Turning a hand crank must move a window's main gear on by one tooth a turn, and wind on the sash must not turn the crank back. Positions run along the shaft from the middle of the mesh, positive toward the inner end.
- Gear: 20 teeth, normal module 1.5, pressure angle 20°, left-hand helix 23.85°, pitch radius 16.4. The axes are 23.4 mm apart, at 60°.
- Bearings: 9 mm bore from −13.5 to −23.5; closed 7 mm bore from 6.5 to 10.15.
- Outward thrust goes to a plate with its face at −11.5 and a 9.2 mm hole, chamfered 0.5 mm at that face.
- Free radius round the mesh: 9 mm.
- Crank socket for an 8.7 mm, 12-groove spline, root 6.6, ending near −34; set screw at −27.7. The shaft is fitted outward through the 9 mm bore.
- Worst load: 4.2 N m and 1,800 N of thrust.
- Greased, in damp air; 8,000 window cycles. 200,000 a year.

One tooth a turn means a single-start thread. The centre distance leaves it a 7 mm pitch radius, so the lead angle is 6.15°, low enough for friction to hold the sash. The thread is right-hand, 11 mm long and 17 mm over its crests, which clears the 9 mm free radius.

The flanks slide under high pressure, so I use 16MnCr5, case-hardened to 58 HRC. The blank is headed, the spline hobbed and the thread turned. After hardening, both journals are ground, to 8.92 and 6.92 mm, and the piece is zinc plated, then baked at once at about 200 °C, as a case this hard can crack from the hydrogen that plating leaves in it.

A 13 mm collar carries outward thrust; the flat tip carries it inward, with 0.15 mm of float between them. The 8.7 mm spline passes through the 9 mm bore, so the shaft can go in from inside. The neck for the set screw is 6.5 mm, the thinnest place: 4.2 N m gives 16 × 4,200/(π × 6.5³) = 78 MPa in torsion.

CAD program (CadQuery, mm):

```python
"""Worm."""

import cadquery as cq
from math import asin, cos, degrees, pi, radians, tan

FIT = 0.08
MODULE, PRESSURE, BACKLASH = 1.5, 20, 0.06
WORM_D = 14.0
LEAD_ANGLE = degrees(asin(MODULE / WORM_D))
LEAD = pi * MODULE / cos(radians(LEAD_ANGLE))
NECK_D, NECK = 6.5, (-26.0, -29.3)
SPLINE_D, SPLINES, SHAFT_END = 8.7, 12, -34.3  # 11/32 in crank spline
SPLINE_ROOT, SPLINE_FLOOR, SPLINE_FLANK = 6.6, 0.4, 25  # its V grooves
THREAD_L = 11.0
RELIEF_D = 10.0
TIP_END = 10.0
COLLAR_D, COLLAR_T, SHOULDER = 13.0, 1.5, -11.5
BORE_D = 9.0
TIP_BORE = 7.0
SHAFT_D = BORE_D - FIT
TIP_D = TIP_BORE - FIT
CREST_R, ROOT_R = WORM_D / 2 + MODULE, WORM_D / 2 - 1.25 * MODULE
GROOVE_W = LEAD / 2 + BACKLASH - 2.5 * MODULE * tan(radians(PRESSURE))  # at the root
FILLET = 0.5


def turned_worm():
    """The turned shape, from the tip to the crank end."""
    half, collar = THREAD_L / 2, SHOULDER + COLLAR_T
    return (
        cq.Workplane("XZ")
        .moveTo(0, TIP_END)
        .lineTo(TIP_D / 2 - 0.3, TIP_END)
        .lineTo(TIP_D / 2, TIP_END - 0.3)
        .lineTo(TIP_D / 2, half + 0.4 + FILLET)
        .tangentArcPoint((FILLET, -FILLET), relative=True)
        .lineTo(CREST_R - 1.5, half + 0.4)
        .lineTo(CREST_R, half - 0.5)
        .lineTo(CREST_R, -half + 0.5)
        .lineTo(RELIEF_D / 2, -half - 0.8)
        .lineTo(RELIEF_D / 2, collar + 0.5)
        .lineTo(RELIEF_D / 2 + 0.5, collar)
        .lineTo(COLLAR_D / 2, collar)
        .lineTo(COLLAR_D / 2, SHOULDER)
        .lineTo(SHAFT_D / 2 + FILLET, SHOULDER)
        .tangentArcPoint((-FILLET, -FILLET), relative=True)
        .lineTo(SHAFT_D / 2, NECK[0] + 1.2)
        .lineTo(NECK_D / 2, NECK[0])
        .lineTo(NECK_D / 2, NECK[1])
        .lineTo(SPLINE_D / 2, NECK[1] - 1.2)
        .lineTo(SPLINE_D / 2, SHAFT_END + 0.6)
        .lineTo(SPLINE_D / 2 - 0.6, SHAFT_END)
        .lineTo(0, SHAFT_END)
        .close()
        .revolve(360, (0, 0, 0), (0, 1, 0))
    )


out = CREST_R + 0.3
wide = GROOVE_W / 2 + (out - ROOT_R) * tan(radians(PRESSURE))
mouth = SPLINE_FLOOR / 2 + 2 * tan(radians(SPLINE_FLANK))

path = cq.Wire.makeHelix(LEAD, LEAD, WORM_D / 2)
groove = (
    cq.Workplane("XZ")
    .polyline([(ROOT_R, -GROOVE_W / 2), (out, -wide), (out, wide), (ROOT_R, GROOVE_W / 2)])
    .close()
    .sweep(path, isFrenet=True)
    .rotate((0, 0, 0), (0, 0, 1), -90)
)

root = SPLINE_ROOT / 2
spline_groove = (
    cq.Workplane("XY", origin=(0, 0, SHAFT_END))
    .polyline([(root, -SPLINE_FLOOR / 2), (root + 2, -mouth), (root + 2, mouth), (root, SPLINE_FLOOR / 2)])
    .close()
    .extrude(NECK[1] - SHAFT_END)
)

worm = turned_worm()
for turn in range(-2, 2):
    worm = worm.cut(groove.translate((0, 0, (turn + 0.25) * LEAD)))
for i in range(SPLINES):
    worm = worm.cut(spline_groove.rotate((0, 0, 0), (0, 0, 1), i * 360 / SPLINES))

result = worm
```
